Two arms tie a steel wedge to the front of a pushing robot; we need two a year. Each lies on a 5 mm deck plate and runs forward beside the wedge's upright cheek.

Going forward from the rear deck bolt: M10 bolts straight down into the deck at 0 and 80, the deck's front edge at 149, M10 bolts sideways into the cheek at 189 and 269, and the wedge's lip at 459. The sideways bolts are 12.5 mm above the deck. The deck bolts are 12.5 out from the cheek's face, and the deck ends 37.5 out from it. Each bolt runs in a steel sleeve, 15 outside and 25 long, which is welded in.

At worst one arm takes 590 N downwards at the lip, with the front off the floor. Expect hard knocks and scraped paint.

An arm needs flat faces to both deck and cheek, and bending strength in between. Square S235 tube gives that for a saw cut and some drilling.

With both sets of bolts 12.5 from a face, a 25 mm tube puts them on its centreline. The load bends it over the deck's front edge: 590 × 310 = 183 Nm. With a 3 mm wall the section gives 1,590 mm³, so 115 MPa against 235. Beside the front deck bolt the hole leaves about 690 mm³. Even if the rear bolt alone holds the arm down, the moment there has dropped to 183 × 80 / 149 = 98 Nm, or about 140 MPa.

Bolts would squash a bare tube, hence the sleeves. Their 15 mm holes are countersunk to 17, so that the weld can be dressed flush and the faces still lie flat.

The arm is 340 long: 51 behind the first bolt and 20 past the last. Two spare 8 mm holes run across it.

CAD program (build123d, mm):

```python
"""Arm. Along x from its rear end, 51 behind the rear deck bolt: holes for the two deck bolts' sleeves, for the two cheek bolts' sleeves, and two spare holes.

ARM_REAR and the holes' places below are measured forward from the robot's axle, which lies 151 behind the rear deck bolt.
"""

from build123d import *

TUBE_WALL = 3
BAR, BAR_R = 25, 4  # square tube: width and corner radius
ARM_REAR = 100
ARM_L = 340
ARM_BOLTS, WEDGE_BOLTS, ARM_SPARES, ARM_SPARE_D = (151, 231), (340, 420), (196, 276), 8
CRUSH_D = 15
CRUSH_WELD_D = 17


def box_section(w, h, wall, r):
    with BuildSketch() as section:
        RectangleRounded(w, h, r)
        RectangleRounded(w - 2 * wall, h - 2 * wall, r - wall, mode=Mode.SUBTRACT)
    return section.sketch


def arm_mouths():
    """Both ends of each sleeve's hole, with z pointing out of the arm."""
    turns = [(y, turn) for y in ARM_BOLTS for turn in (0, 180)] + [(y, turn) for y in WEDGE_BOLTS for turn in (90, 270)]
    return [Location((y - ARM_REAR, 0, 0), (turn, 0, 0)) * Location((0, 0, BAR / 2)) for y, turn in turns]


with BuildPart() as arm:
    extrude(Plane.YZ * box_section(BAR, BAR, TUBE_WALL, BAR_R), ARM_L)
    with Locations(*arm_mouths()):
        CounterSinkHole(CRUSH_D / 2, CRUSH_WELD_D / 2, BAR / 2, counter_sink_angle=90)
    with Locations(Plane.XZ):
        with Locations(*[(y - ARM_REAR, 0) for y in ARM_SPARES]):
            Hole(ARM_SPARE_D / 2)

result = arm.part
```
